This is the left feeler of a mouse robot. It is live at 9 V, and a bump must press it against a metal ring to close a circuit.

Datum: centre of its root hole at the top board's outer face. The board slopes 20°, nose down. Sizes in mm.

- Root: soldered in a plated 1.7 hole, 1.6 deep.
- Ring: a plated 2.8 hole through a 1.6 board, centred 6.9 outward and 3.9 below. Going outward, its axis rises 30° from the top board's plane and points 13° forward. At rest nothing may touch it; a swing of 5 to 7° must.
- Nose ball: 9.5 across, centred 7.2 ahead, 3.8 below and 1.7 inboard. Stay clear.
- Floor: 10.8 below the datum; keep 2 clear.
- Reach: at least 40 ahead and 65 to the side, with separate tips for front and side.
- A touch of about 0.03 N at a tip should be enough.
- It is threaded through the ring by hand and springs back every time.
- 4,000 a year.

Two tips and one solder joint suggest a single wire folded double. Spring steel of 0.3 mm springs back after a bump and, once tinned, takes solder. It is bent from one length.

The fold is 1.5 mm wide and fits the 1.7 mm hole. A short straight root would be too stiff in twist, so both legs run down toward a knee before they rise to the ring's height. The long legs twist and let the strands swing; I estimate 0.016 N at the tip, to be tested.

The strands lie 0.35 mm apart, centre to centre, through the ring. Together they measure 0.65 mm. They cross the hole at a slant of 32°, which leaves about 0.7 mm each side: a swing of 5° back or 7° forward meets the ring.

At 11.4 mm from the root they part into two ends of 60.5 mm. One sweeps 53° forward and rises 6°, reaching 47 mm ahead. The other sweeps 7° and rises 1°, reaching 71 mm to the side.

The model, in build123d:

```python
"""Left whisker."""

from math import cos, radians, sin
from build123d import *

LEFT = -1
BOARD = 1.6
PITCH = 20  # slope of the top board to the floor
TAPER = 13  # each seam to the middle line
FLARE = 30  # side boards, outward from square
NOSE_HALF = 5.7
WHISKER_D = 0.3
WHISKER_BEND = 0.6
WHISKER_FOLD_Z = -0.7
WHISKER_RING_AT = (3, 3.1)
WHISKER_KNEE_Z = -9  # the long legs twist, so that a strand meets the ring well before the ball meets a wall
WHISKER_GATHER = 3.6  # from the root to where the strands lie together
WHISKER_STRANDS = 0.35  # centre to centre in the ring
WHISKER_FORK = 11.4
WHISKER_LENGTH = 60.5
WHISKER_FAN = [(53, 6), (7, 1)]  # front and rear end: swept forward, raised from the floor
REARWARD = Vector(cos(radians(PITCH)), 0, -sin(radians(PITCH)))
UPWARD = Vector(sin(radians(PITCH)), 0, cos(radians(PITCH)))
SEAM_START = Vector(0, -NOSE_HALF, -BOARD)  # left seam; the boards meet at their inner edges
ALONG = Vector(cos(radians(TAPER)), -sin(radians(TAPER)), 0)
LEVEL_OUT = Vector(-sin(radians(TAPER)), -cos(radians(TAPER)), 0)
DOWN = LEVEL_OUT * sin(radians(FLARE)) - Vector(0, 0, cos(radians(FLARE)))
OUT = LEVEL_OUT * cos(radians(FLARE)) + Vector(0, 0, sin(radians(FLARE)))


def across(v, side):
    """A point or direction of the left side, for either side."""
    return Vector(v.X, -side * v.Y, v.Z)


def on_side(u, v, out=0.0, side=LEFT):
    """A point of a side board: along the seam, down from it, out from the inner face."""
    return across(SEAM_START + ALONG * u + DOWN * v + OUT * out, side)


RING_MIDDLE = on_side(*WHISKER_RING_AT, BOARD / 2)


def whisker_strand(fore):
    """Corners of the left whisker's front (-1) or rear (1) strand, from the fold to the tip."""
    swept, raised = map(radians, WHISKER_FAN[fore > 0])
    way = (Vector(0, -cos(swept), 0) - REARWARD * sin(swept)) * cos(raised) + UPWARD * sin(raised)
    fork = Vector(fore * WHISKER_STRANDS / 2, -WHISKER_FORK, RING_MIDDLE.Z)
    return [Vector(fore * WHISKER_BEND, 0, WHISKER_FOLD_Z), Vector(fore * WHISKER_BEND, 0, WHISKER_KNEE_Z),
            Vector(fork.X, -WHISKER_GATHER, fork.Z), fork, fork + way * WHISKER_LENGTH]


def whisker_path():
    front, rear = whisker_strand(-1), whisker_strand(1)
    with BuildLine() as path:
        FilletPolyline(*front[::-1], radius=WHISKER_BEND)
        ThreePointArc(front[0], (0, 0, WHISKER_FOLD_Z + WHISKER_BEND), rear[0])
        FilletPolyline(*rear, radius=WHISKER_BEND)
    return path.wire()


path = whisker_path()
with BuildPart() as whisker:
    with BuildSketch(Plane(path @ 0, z_dir=path % 0)):
        Circle(WHISKER_D / 2)
    sweep(path=path)

result = whisker.part
```
